A robot's neck is a ground stainless tube, 31.9 mm outside, that slides up and down at 20 mm/s. It needs a plain guide at two places, with about 0.1 mm of play and no grease.

Each guide sits in an aluminium block with a 36 mm bore, 30 mm long, whose mouths are chamfered to 37 mm. One is fitted from below, the other from above. A technician must be able to change it by hand, without a press.

Take the face it enters by as datum. At the lower block a carriage comes up and stops against this part, 2 mm out from that face, with up to 450 N. The sideways load from the neck reaches 250 N. Four screws on a 46 mm circle round the upper bore hold a collar over this part. Its recess is 39.1 mm across and 5 mm deep, and a felt wiper needs 3 mm of that depth, so stay within 39 mm across and 2 mm out from the face there. That makes 1000 a year.

Acetal slides dry on ground steel. At 250 N over a 32 × 30 mm projected area the pressure is only about 0.26 MPa. The bush is turned, with seat and bore in one chucking so that they run true, and then slit.

The bore is 32 mm, for 0.1 mm of play, and the wall is 2 mm. A flange 39 mm across and 2 mm thick sits on the block's face and serves as the carriage's stop. It bears on the ring outside the bore's chamfer, about 111 mm², so 450 N gives about 4 MPa.

At the far end a barb stands out 1 mm behind the block. The chamfer of the block's far mouth takes 0.5 mm of the barb's height, so it laps the flat face by 0.49 mm. A barb of 0.6 mm would lap it by only 0.09 mm, less than a chamfer may stray; the neck's drag could then pull the barb into the chamfer and pinch the bush on the neck. To pass the bore, the bush must lose about 6.2 mm of its circumference. The 8 mm slit allows that by hand, and the bush then springs open. Both ends of the bore are chamfered so that the neck enters easily.

CAD program (CadQuery, mm):

```python
"""Guide bush."""

import cadquery as cq

LEAD_IN = 0.5
NECK_D = 32
GUIDE_H = 30
BUSH_OD, BUSH_FLANGE_D, BUSH_FLANGE_T = 36, 39, 2
BARB, BARB_L, SLEEVE_SLIT = 1, 2.5, 8  # of the split sleeves that snap into the blocks; the barb laps the face beyond the mouth's chamfer


def turned(profile):
    """A solid of revolution about z from (radius, z) points."""
    return cq.Workplane("XZ").polyline(profile).close().revolve(360, (0, 0, 0), (0, 1, 0))


def sleeve_profile(bore, seat, flange, grip):
    """A flange on z = 0, and a barb that comes out under a block as thick as grip."""
    inner, outer, catch = bore / 2, seat / 2 - 0.01, -grip - 0.2
    return [(inner + LEAD_IN, catch - BARB_L), (outer - 0.3, catch - BARB_L), (outer + BARB, catch - 0.3), (outer + BARB, catch), (outer, catch), (outer, 0), (flange / 2, 0),
            (flange / 2, BUSH_FLANGE_T), (inner + LEAD_IN, BUSH_FLANGE_T), (inner, BUSH_FLANGE_T - LEAD_IN), (inner, catch - BARB_L + LEAD_IN)]


BUSH_PROFILE = sleeve_profile(NECK_D, BUSH_OD, BUSH_FLANGE_D, GUIDE_H)

slit = cq.Workplane("XY").box(BUSH_FLANGE_D, SLEEVE_SLIT, 3 * GUIDE_H, centered=(False, True, True))
sleeve = turned(BUSH_PROFILE).cut(slit)

result = sleeve
```
